A figure's mouth needs a fleshy floor and roof to carry its teeth. 120 pieces a year, two per figure.

- Each sits in a flat-bottomed recess in a foam jaw. Half widths of the recess, by distance from the hinge: 70.5 mm at 95.5, 58.5 at 170.5, 47.5 at 250.5, 38.5 at 305.5, 25.5 at 332.5, 8.5 at 343.5. The lower floor is open over the jaw's steel, 69 mm wide up to 262 mm from the hinge, and over its full width up to 118 mm.
- With the mouth shut, the two recess floors are 36 mm apart. At the end of its stroke the jaw closes 0.34° further, which brings them 2 mm nearer at the front.
- A row of teeth is bonded on each: a 3 mm strip with teeth 19.3 mm high. Upper and lower teeth interlock and must not touch the opposite strip.
- The lower one also carries a tongue.
- Rain enters the mouth. Visitors may touch it.

The thickness decides whether the mouth can shut. With a sheet of thickness t on each floor, a tooth's tip stands t + 22.3 mm above its own floor. The opposite strip begins at 33 − t. The gap is 10.7 − 2t, and at the front the end of the stroke takes 2 mm of it: 8.7 − 2t. So 4 mm sheet leaves only 0.7 mm there, while with 5 mm the teeth would strike 1.3 mm too early. Sheet and glue together may therefore be no thicker than 4.3 mm in each jaw.

The piece is cut by laser from skinned foam sheet. It needs no mould, its skin sheds water, and it gives under a finger. The cut edge has no skin, so it is sealed with paint before the piece is glued in. The outline follows the recess with 0.5 mm of play and is the same on both sides of the middle, so one cut serves both jaws. It stays solid across the middle: that gives the tongue a seat and hides the jaw's core. Corners are rounded to 5 mm.

The model, in FreeCAD:

```python
"""Gum."""

import math
import FreeCAD as App
import Part
from FreeCAD import Vector

GUM_LINE = [(96, 70), (170, 58), (250, 47), (305, 38), (332, 25), (343, 8)]
GUM = 4


def rounded_corner(last, corner, following, radius):
    """Start, middle and end of the arc that rounds a corner."""
    to_last = (last - corner).normalize()
    to_next = (following - corner).normalize()
    half_angle = to_last.getAngle(to_next) / 2
    setback = radius / math.tan(half_angle)
    inward = (to_last + to_next).normalize()
    middle = corner + inward * (radius / math.sin(half_angle) - radius)
    return corner + to_last * setback, middle, corner + to_next * setback


outline = [Vector(x, -y, 0) for x, y in GUM_LINE] + [Vector(x, y, 0) for x, y in reversed(GUM_LINE)]
thickness = GUM
radius = 5

corners = [
    rounded_corner(outline[k - 1], outline[k], outline[(k + 1) % len(outline)], radius)
    for k in range(len(outline))
]
edges = []
for k, (start, middle, end) in enumerate(corners):
    edges.append(Part.LineSegment(corners[k - 1][2], start).toShape())
    edges.append(Part.Arc(start, middle, end).toShape())

face = Part.Face(Part.Wire(edges))
result = face.extrude(Vector(0, 0, thickness))
Part.show(result)
```
